Safety item, 150 a year. Two release buttons sit on a panel under a handle's arm, 80 mm to either side of its centreline. A hand must not be able to reach through under the arm and press both. Close that gap in front of the panel's bracket.

Distances run along the arm from its pivot, heights down from its flat underside. The buttons are at 831 mm. The bracket already fills most of the gap from 742 to 833 mm, with a web that lies 11 to 15 mm right of centre. Over the panel this web ends 19 mm down, which leaves a wedge above the panel's face that opens to 11 mm at 833 mm. The panel's face is 31 mm down at 836 mm and slopes away at 15 degrees to its front edge, 46 mm down at 890 mm. It is fitted after this part and must not touch it. Fingers on the grip need the space beyond 950 mm. The arm is 30 mm wide, of aluminium, and is welded. Expect knocks from hands.

A flat plate on edge is enough, since it only has to be in the way. I cut it from 4 mm 6061 and weld its top edge to the arm, so nobody can unscrew it.

It starts at 836 mm, 3 mm from the bracket, too narrow for a finger. The 11 mm under the bracket's web is not: a slim finger gets through there. Its lower edge follows the panel's 15 degree slope about 3 mm above the face, which leaves room to fit the panel. It then runs on past the panel's front edge to 935 mm, 104 mm beyond the buttons, which lengthens the way round its end.

With the buttons 80 mm either side of centre, the plate alone does not keep one hand off both. Just in front of the panel a hand can pass below the plate, where the way from button to button is about 215 mm, and over the arm it is about 220 mm; a large hand spans either. ISO 13851 asks for 260 mm between the buttons' near edges, or as much on every way round a shield. So I am asking the panel's designer to move the buttons, which are 20 mm wide, out to 140 mm either side of centre (280 - 20 = 260 mm), on a panel and housing 330 mm wide instead of 210 mm. The buttons stay at 831 mm and the panel keeps its slope, so this plate fits it unchanged. With the 210 mm panel one hand can still press both, and no lifter may go out with it.

The plate is welded 9 to 13 mm right of centre, where it overlaps the line of the bracket's web and the two act as one wall down to the web's lower edge. The lower corners are rounded by 3 to 8 mm, because hands work beside them. It is tumbled before welding and powder-coated with the arm.

The part in FreeCAD (millimetres):

```python
"""Button shield. It stands in the gap under the arm, between the two release buttons and in front of the panel's bracket.

x = 0 is the arm's pivot, and the grip lies toward -x; y = 0 is the arm's mid-height, 25 above its underside; z = 0 is the face 9 right of the arm's centre.
"""

import FreeCAD as App
import Part
from FreeCAD import Vector

ARM_H = 50
END_T = 4
SHIELD = ((-836, -ARM_H / 2), (-836, -53, 3), (-892, -68, 6), (-935, -56, 8), (-935, -ARM_H / 2))


def outline(points, height):
    """A plate from corners (u, v) or (u, v, radius)."""
    corners = [Vector(p[0], p[1], 0) for p in points]
    plate = Part.Face(Part.makePolygon(corners + corners[:1])).extrude(Vector(0, 0, height))
    for u, v, *radius in points:
        if radius:
            middle = Vector(u, v, height / 2)
            edges = [e for e in plate.Edges if e.CenterOfMass.distanceToPoint(middle) < 0.01]
            plate = plate.makeFillet(radius[0], edges)
    return plate


part = outline(SHIELD, END_T)

result = part
Part.show(result)
```
